A spring-driven lever must stay latched until a trip pin frees it. Design the latch. Its pivot is the datum, with x toward the lever's roller.

- Pivot bush: 11.94 mm outside.
- Roller: hardened, 15 mm in diameter, at (90, 0) when latched, moving on a 200 mm radius about (90, -200). It pulls in +x with 300 N. With the lever at rest, 1.5 mm of play is wanted. It returns from +x and must latch by itself.
- Trip pin: 12 mm in diameter, turning on a 62 mm radius about (120.9, -104.9). It arrives at (120.4, -42.9), moving toward -x, and must free the roller within 5° of its turn.
- A fixed 10 mm pin at (54.2, -17.6) limits the latch to 8°.
- A 19 N tension spring hooks to a 4 mm pin and returns it.
- The space between fixed plate and crank is 7 mm.
- SF6, greased; 1,000 a year.

The roller pulls straight away from the pivot, so the load does not try to turn the pawl. Its tooth stands at x = 99, which gives the 1.5 mm of play, and rises 4.7 mm above the pull line. The rounding of its tip begins 3.2 mm above that line. Once this has dropped to the line, after about 1.9° of the pawl, the roller itself presses the pawl down and escapes.

The trip pin does that on a ramp inclined at 53°. On its way back, the roller meets the tooth's back, which slopes at 33°, and presses the pawl down by itself.

An 18 mm window round the 10 mm stop pin, 57 mm from the pivot, gives the 8°. The spring's pin sits 18 mm behind the pivot.

Plate of 5 mm leaves 2 mm in the gap. Bending is slight; contact pressure governs. On the tooth's flat face it is 0.418 x √(300 x 210,000 / (5 x 7.5)) = 540 MPa. As the roller leaves over the tip's 1.5 mm rounding, the two radii combine to 1.25 mm, and it reaches 0.418 x √(300 x 210,000 / (5 x 1.25)) = 1,330 MPa, which would dent soft steel. So I choose C45, laser-cut, with the pivot's hole reamed and tooth and ramp induction-hardened.

The model, in build123d:

```python
"""Pawl."""

from math import cos, radians, sin
from build123d import *

FORK_R, SWING = 100, 18  # the crank's axis lies FORK_R from the lever's, and the lever swings SWING each way
THROW = 28  # the swing each way of the crank that carries the trip pin
LEVER_R = 200
PAWL_R = 90
PAWL_T = 5
PAWL_PIVOT = 12
PAWL_HUB = 26
PAWL_GAP = 1.5
PAWL_TOOTH = 6
PAWL_LEAD = 33
ROLLER_D = 15
TRIP_R = 62
TRIP_D = 12
TRIP_RAMP = 53
TRIP_MEETS = 46.5
PAWL_STOP_R = 57
PAWL_STOP_ANGLE = -14
PAWL_WINDOW = 18
PAWL_TAIL = 18
ANCHOR_D = 4


def swung(u, v, angle):
    a = radians(angle)
    return u * cos(a) - v * sin(a), u * sin(a) + v * cos(a)


def trip_pin(arm):
    """Where the trip pin stands, seen from the pawl that it frees, once its crank has turned arm degrees from its far end."""
    return Vector(PAWL_R, -LEVER_R) + Vector(swung(0, FORK_R, -SWING)) + Vector(swung(0, TRIP_R, arm - THROW - SWING))


def outline(*corners, plane=Plane.XY):
    """A polygon; a third number rounds that corner or, if it is negative, chamfers it."""
    with BuildSketch(plane) as sketch:
        Polygon(*[c[:2] for c in corners], align=None)
        for u, v, edge in (c for c in corners if len(c) == 3):
            (fillet if edge > 0 else chamfer)(sketch.vertices().sort_by_distance((u, v, 0))[0], abs(edge))
    return sketch.sketch


hub, tooth, throat = PAWL_HUB / 2, PAWL_R + ROLLER_D / 2 + PAWL_GAP, -ROLLER_D / 2 - 2.5
foot, heel, top = (trip_pin(TRIP_MEETS) + Vector(swung(along, -TRIP_D / 2 - under, -TRIP_RAMP)) for along, under in ((6, 0), (6, 8), (-28, 0)))
beak = Vector(tooth, PAWL_TOOTH) + Vector(swung(37, 0, -PAWL_LEAD))
with BuildPart() as p:
    extrude(outline((-PAWL_TAIL - 7, 7, 6), (-PAWL_TAIL - 7, -7, 6), (0, -hub, 30), (heel.X, heel.Y, 3), (foot.X, foot.Y, 2), (top.X, top.Y, 5), (beak.X, beak.Y, 2),
                    (tooth, PAWL_TOOTH, 1.5), (tooth, throat, 3), (PAWL_R - 12, throat, 5), (PAWL_R - 22, 2, 6), (0, hub, 30)), PAWL_T / 2, both=True)
    Hole(PAWL_PIVOT / 2)
    with Locations(swung(PAWL_STOP_R, 0, PAWL_STOP_ANGLE)):
        Hole(PAWL_WINDOW / 2)  # the stop pin stands in it
    with Locations((-PAWL_TAIL, 0)):
        Hole(ANCHOR_D / 2)

result = p.part
```
